When a push screwdriver springs open, something on its spindle must catch a fixed stop. That is this part's only job.

- The spindle is 9 mm across, with spiral grooves. Near its rear end it has a neck 2 mm wide and 6 mm across, with two flats 5 mm apart. The 3 mm behind the neck is 9 mm across again, and nuts are already on in front, so the part can come only from the side. The grooves run through those 3 mm too: only two lands, in line with the neck's flats and each 5.4 mm long at the rim, press on the part.
- It slides with the spindle in a 13 mm bore, and turns with it.
- The stop is a horseshoe with a 9.3 mm wide opening, open at the top.
- If nobody holds the tool, the hit is estimated at 7 kN. Some hundreds of these must be survived.
- There is grease, and no room for a separate fastener.
- 10,000 a year.

Since it has to go on from the side, it is a slotted washer. The slot is 5.1 mm wide, for the neck's flats, and runs 3.05 mm past the centre, so the washer sits concentric on the 6 mm neck. The flats also make it turn with the spindle, which keeps its solid sides against the two lands.

Nothing fastens it. At 12.6 mm across in a 13 mm bore it can shift only a fraction of a millimetre, and it would have to move several to leave the neck.

The same 12.6 mm reaches 1.65 mm past the stop's opening on either side, so with a land on either side the hit is shared on both sides of the axis. But the spindle may stand at any angle, and with one land at the stop's open top the other takes nearly all of it. It is 2 mm thick because the load passes almost as pure shear between the spindle's 9 mm end and the stop's 9.3 mm opening. A neck of 2 mm leaves no play to slip it in, so the spindle's designer is asked to make the neck and its flats 2.1 mm wide. The extra 0.1 mm is cut at the neck's front, which keeps the 3 mm behind it whole. A thinner washer would go in too, but has less to shear.

Along the two lands 2 × 5.4 × 2 = 21.6 mm² is sheared, so 7 kN makes about 320 MPa, and up to 650 MPa if one land takes it all. Plain C45 yields in shear at about 200 MPa, so a soft washer gives way. So it is hardened and tempered to 45 HRC, which lifts that to about 700 MPa, a thin margin over the worst case. Whether it stands hundreds of hits is to be tested.

It is stamped from C45, hardened and tempered to 45 HRC, and blackened. The slot's corners have a 1 mm radius, which spares the punch and the notch.

CAD program (CadQuery, mm):

```python
"""Spindle washer, of C45 hardened and tempered to 45 HRC."""

import cadquery as cq

PLAY = 0.1
NECK_D = 6
NECK_FLATS = 5
WASHER_D = 12.6
WASHER_T = 2  # for a neck 2.1 wide

# Slotted; the bore keeps it in the spindle's neck
slot = (
    cq.Workplane("XY")
    .center((WASHER_D - NECK_D - PLAY) / 2, 0)
    .rect(WASHER_D, NECK_FLATS + PLAY)
    .extrude(WASHER_T)
    .edges("|Z")
    .fillet(WASHER_T / 2)
)
washer = (
    cq.Workplane("XY")
    .circle(WASHER_D / 2)
    .extrude(WASHER_T)
    .cut(slot)
    .edges("|Z")
    .edges(">X")
    .fillet(WASHER_T / 2)
)

result = washer
```
